A walking toy has two stepping rods, one on each side of its clockwork, driven by this shaft. Positions are along the axis from the middle between the motor plates.

- The plates' inner faces lie at ±10.5. They are 0.5 mm thick, with plain 2.1 mm holes as bearings.
- A moulded pinion and wheel, bore 1.95 mm, is pressed on between the plates, from −1.7 to 9.5, and must not slip.
- Two moulded eccentrics, bore 1.95 mm, carry the rods at ±14. They are pressed on after the plates are closed, and must stand exactly half a turn apart. Their keyed parts lie between 12.6 and 15.4 on each side.
- Leave 0.2 mm of end play toward the right plate (−). The right eccentric stops the shaft the other way.
- Torque in use is 11 N mm, at up to 135 rpm. A fall puts about 155 N across the shaft at one rod.
- Oiled once, at assembly. 20,000 a year.

A shaft with cranked ends couldn't pass its own bearing holes, so this one is straight and the throws are separate pieces. It is 30.8 mm long and 2 mm thick at both ends.

The fall decides the steel. With the rod 3 mm outside the plate, 155 × 3/0.785 gives 590 MPa, too much for soft wire. I use bolt steel 23MnB4, cold-headed and then hardened to 38 HRC.

From −10.3 to −1.7 the body is 2.6 mm thick. One shoulder stands 0.2 mm off the right plate and takes the end thrust that way; the pinion is pressed up to the other. A straight knurl, rolled on after heading and before hardening, carries the wheel's torque. It runs from 3 to 9 and has 12 ridges, 2.1 mm over their tips. On a smooth shaft only the press fit of 0.05 mm would keep the wheel from slipping, and creep and the moulded bore's tolerance can use that up.

Each end has a flat, 0.5 mm from the axis and 2.8 mm long. The two are on opposite sides, so the eccentrics come out half a turn apart without a gauge, and the flat's inner end stops them at the right depth. Chamfers of 0.3 mm lead the pressed pieces on.

The model, in CadQuery:

```python
"""Crankshaft. Straight, so that it passes its bearings; a flat at each end, on opposite sides, sets the eccentrics half a turn apart."""

import cadquery as cq

motor_x = 10.5
end_play = 0.2
lead_in = 0.3
main_x = -1.3
shaft_d = 2.0
shaft_body = 2.6
crank_knurl = (3.0, 9.0)  # under the wheel and its hub, whose torque it carries
knurl_d, knurl_ridges = 2.1, 12
crank_flat = 0.5
crank_end = 15.4
sheave_flange_t = 0.8
rod_x = 14.0
rod_t = 0.8
train_x = motor_x - end_play
crank_pinion_x = main_x - 2 * end_play
flange_x = rod_x - rod_t / 2 - end_play
flat_x = flange_x - sheave_flange_t
SIDES = (1, -1)


def shaft(journal, body, shoulder, end):
    """A shaft's body stands on the frame, and its wheel is pressed against the body's other shoulder."""
    return (
        cq.Workplane("XY", origin=(0, 0, -end))
        .circle(journal / 2)
        .extrude(2 * end)
        .faces("<Z or >Z")
        .edges()
        .chamfer(lead_in)
        .union(cq.Workplane("XY", origin=(0, 0, -train_x)).circle(body / 2).extrude(train_x + shoulder))
    )


crank = shaft(shaft_d, shaft_body, crank_pinion_x, crank_end)

ridge = knurl_d - shaft_d  # twice a ridge's height, so that its root lies inside the shaft
tooth = (
    cq.Workplane("XY", origin=(0, 0, crank_knurl[0]))
    .polyline([(0, 0), (-ridge, ridge), (-ridge, -ridge)])
    .close()
    .extrude(crank_knurl[1] - crank_knurl[0])
    .val()
)
knurl = (
    cq.Workplane("XY")
    .polarArray(knurl_d / 2, 0, 360, knurl_ridges)
    .eachpoint(lambda loc: tooth.moved(loc))
)
crank = crank.union(knurl)

for s in SIDES:
    crank = crank.cut(
        cq.Workplane("XY")
        .box(shaft_d, shaft_d, 2 * (crank_end - flat_x))
        .translate((s * (crank_flat + shaft_d / 2), 0, s * crank_end))
    )

result = crank
```
